When a drone is packed, its two rear arms, 0.5 kg each, lie folded forward over the flat deck, and something must catch their outer ends when the case is knocked. At the place of this rest each arm's axis runs 67 mm from the deck's middle and 18 mm above it; the arm ends there in a clamp of 14.3 mm radius with ears reaching 20 mm to each side, between 11.5 and 24.5 mm above the deck. The arms swing in level from outboard and may no more than brush the rest; rain falls on the rest, and 120 are wanted a year. Two countersunk M2.5 screws with 5.6 mm heads sit in the deck 39 mm to each side of its middle, at y = -197 (the nose points to -y). They are driven from above after the rest is bonded on, and must stay free.

An arm that swings in level can't drop into a deep cradle. The rest is therefore low on the outside and high on the inside.

The outer lip is 4.2 mm high and the seat 2.7 mm. The clamp's lowest point passes at 3.7 mm, so it brushes over the lip by 0.5 mm, then stands 1 mm above the seat until a jolt bends the arm down. Inboard, a peak rises to 17 mm, well above the lower edge of the ear at 11.5 mm, and stands less than 1 mm short of it. It stops the arm from being knocked further in.

Closed-cell foam, which rain doesn't soak, cushions both contacts without marking paint. One piece, 172 mm long, serves both arms and sinks to 7 mm in the middle. Its outline is one profile, so it is laser-cut from 10 mm sheet and bonded on edge to the deck. It has no holes up from its foot: the laser couldn't cut them, and nothing on the deck would enter them.

The rest stands just behind the deck's two screws, from y = -183 to -193. Its front face is 1.2 mm clear of their heads, and the ears still face the peak over 6 mm of its thickness. Only 6 mm further forward, from -189 to -199, it would bury the screws, which sit at -197, under 16 mm of foam.

The model, in CadQuery:

```python
"""Arm rest."""

import math
import cadquery as cq

REST_Y, REST_T = -183, 10  # just behind two of the deck's screws, whose heads reach back to y = -194.2
AXIS_UP = 18  # from a hinge's lower plate to the tube's axis
REAR_LOCK = (14.5, 168)
REAR_ANGLE = 26
REAR_FOLDED = -86
PIVOT_AT = (22, 5)  # from the lock button, along the arm and to the side toward which it folds
CLAMP_R = 14.3
EAR_HALF = 20

ARM = cq.Location((REAR_LOCK[0], REAR_LOCK[1], 0), (0, 0, REAR_ANGLE))
HINGE = ARM * cq.Location((PIVOT_AT[0], -PIVOT_AT[1], 0))
FOLDED = HINGE * cq.Location((0, 0, 0), (0, 0, REAR_FOLDED - REAR_ANGLE)) * cq.Location((-PIVOT_AT[0], PIVOT_AT[1], 0))
FOLDED_LOCK = FOLDED.toTuple()[0]
REST_X = FOLDED_LOCK[0] + (FOLDED_LOCK[1] - REST_Y + REST_T / 2) / math.tan(math.radians(-REAR_FOLDED))


def about_y(half):
    return half + [(-x, y, r) for x, y, r in half[::-1]]


def make_arm_rest():
    """Foam saddle on the deck, in which the folded rear arms lie.
    Drawn lying down: x runs from the deck's middle, y up from the deck, and z forward through the sheet from the rear face, which stands at REST_Y."""
    seat, peak = AXIS_UP - CLAMP_R - 1, REST_X - EAR_HALF - 1
    # the pod swings in over a low lip, and its clamp's ear stops short of the peak
    corners = about_y([
        (86, 0, 0),
        (86, seat + 1.5, 0),
        (81, seat + 1.5, 3),
        (REST_X + 6, seat, 30),
        (REST_X - 7, seat, 20),
        (peak + 0.5, 8, 3),
        (peak, 17, 0),
        (peak - 5, 17, 3),
        (20, 7, 40),
    ])
    rest = cq.Workplane("XY").polyline([(x, y) for x, y, _ in corners]).close().extrude(REST_T)
    for x, y, radius in corners:
        if radius:
            rest = rest.edges(cq.selectors.NearestToPointSelector((x, y, REST_T / 2))).fillet(radius)
    return rest


result = make_arm_rest()
```
